- Pivot eye at the rear of a hydraulic cylinder on a robot; the cylinder swings by about 30 degrees.
- Datum: pivot axis, at the eye's mid-plane; x toward the cylinder, mm.
- Bearing: spherical roller, 80 x 23, centred on the mid-plane, greased, held by a circlip.
- One side: shaft seal, 72 outside and 8 wide. Other side: an 80 x 10 push-in cap.
- Cylinder barrel: S355 tube, 66 outside, its end at x = 50, welded on.
- The machine's pivot boss has its face 48 from the mid-plane, on the seal's side; the face is 77 across.
- The barrel's rear holds air, not oil, and must breathe through an M8x1 filter, which stands out 12. The bearing takes an M8x1 grease nipple.
- Pull: 29 kN.
- Dust and splashed water.
- 800 a year.

The barrel is welded on, so the eye is S355 too, which welds without trouble. It is turned from a thick disc, then drilled and milled.

The diameter adds up from the axis: 40 mm to the bearing's seat, 10 mm of wall, and 12 mm of socket for the barrel make a radius of 62. The socket is 66.2 across, and the width of 78 leaves 5.9 mm on either side of it. That also keeps the eye 9 mm off the pivot boss.

One side is bored to 72 for the seal, which leaves a shoulder for the bearing. The other is bored to 80, so bearing, circlip and cap all go in from there. Beside the bearing, 29 kN over some 3,600 mm² is only 8 MPa.

Air leaves the barrel by a 6 mm hole into a drilled way, which ends at the filter on the seal's side. The filter stands out 12 mm, more than the 9 mm gap, so it sits 48.8 mm from the axis, where it passes the side of the boss by 6 mm. The grease hole comes in opposite the barrel, at the middle of the bearing.

The model, in FreeCAD:

```python
"""Rear eye. z runs along the pivot axis from the inner face, on the seal's side; the brief's mid-plane is z = 39."""

import math
import FreeCAD as App
import Part
from FreeCAD import Vector

EDGE = 0.5  # chamfer on turned corners
PITCH = {8: 1.25}
BARREL_OD = 66
REAR_EYE_D = 124
REAR_EYE_WIDTH = 78
BARREL_AT = 50
BREATHER = (44, -21)
BEARINGS = {"22208": (40, 80, 23)}
X, Y, Z = Vector(1, 0, 0), Vector(0, 1, 0), Vector(0, 0, 1)
OVER = 2  # cutters stand this far out of the face
DRILL_POINT = math.tan(math.radians(20))


def face_at(x, y, z, out):
    """A work plane that looks along out; its first axis is X, or Y where it looks along X."""
    x_dir = Y if abs(out.x) > 0.99 else X
    return App.Placement(Vector(x, y, z), App.Rotation(x_dir, out.cross(x_dir), out, "ZXY"))


def spun(profile, plane=App.Placement()):
    """A body of revolution about the plane's normal from (radius, height)."""
    points = [Vector(r, 0, z) for r, z in profile]
    face = Part.Face(Part.makePolygon(points + points[:1]))
    return face.revolve(Vector(0, 0, 0), Z, 360).transformed(plane.toMatrix())


def tap_drill(d, pitch):
    return round(d - pitch + 0.01, 1)


PIVOT_BEARING_AT = (REAR_EYE_WIDTH - BEARINGS["22208"][2]) / 2
GREASE_PORT = face_at(1 - REAR_EYE_D / 2, 0, REAR_EYE_WIDTH / 2, -X)

# The turned eye, with the bearing's seat and its circlip's groove
outer, shoulder, seat, groove = REAR_EYE_D / 2, 72 / 2, BEARINGS["22208"][1] / 2, 83.5 / 2
groove_at = REAR_EYE_WIDTH - PIVOT_BEARING_AT
eye = spun([
    (outer - EDGE, 0),
    (outer, EDGE),
    (outer, REAR_EYE_WIDTH - EDGE),
    (outer - EDGE, REAR_EYE_WIDTH),
    (seat + EDGE, REAR_EYE_WIDTH),
    (seat, REAR_EYE_WIDTH - EDGE),
    (seat, groove_at + 2.65),
    (groove, groove_at + 2.65),
    (groove, groove_at),
    (seat, groove_at),
    (seat, PIVOT_BEARING_AT),
    (shoulder + EDGE, PIVOT_BEARING_AT),
    (shoulder, PIVOT_BEARING_AT - EDGE),
    (shoulder, EDGE),
    (shoulder + EDGE, 0),
])

# The air side of the piston breathes through a filter on the inner face, past the bearing
(x, y), middle = BREATHER, REAR_EYE_WIDTH / 2
core = tap_drill(8, 1) / 2
tap_depth = 8 + 3 * PITCH[8]

# socket for the barrel
socket = Part.makeCylinder((BARREL_OD + 0.2) / 2, REAR_EYE_D / 2 - BARREL_AT + OVER,
                           Vector(BARREL_AT, 0, middle), X)

# air way from the barrel
depth = BARREL_AT - x
barrel_air_way = spun([(0, -depth - 3 * DRILL_POINT), (3, -depth), (3, OVER), (0, OVER)],
                      face_at(BARREL_AT, y, middle, X))

# breather and air way
depth = middle + 3
breather = spun([
    (0, -depth - core * DRILL_POINT),
    (core, -depth),
    (core, -8),
    (4, -8),
    (4, OVER),
    (0, OVER),
], face_at(x, y, 0, -Z))

# grease nipple and grease way
depth = (REAR_EYE_D - BEARINGS["22208"][1]) / 2
grease = spun([
    (0, -depth - 2 * DRILL_POINT),
    (2, -depth),
    (2, -tap_depth - (core - 2) * DRILL_POINT),
    (core, -tap_depth),
    (core, -8),
    (4, -8),
    (4, 0),
    (6, 0),
    (6, OVER),
    (0, OVER),
], GREASE_PORT)

result = eye.cut([socket, barrel_air_way, breather, grease]).removeSplitter()
Part.show(result)
```
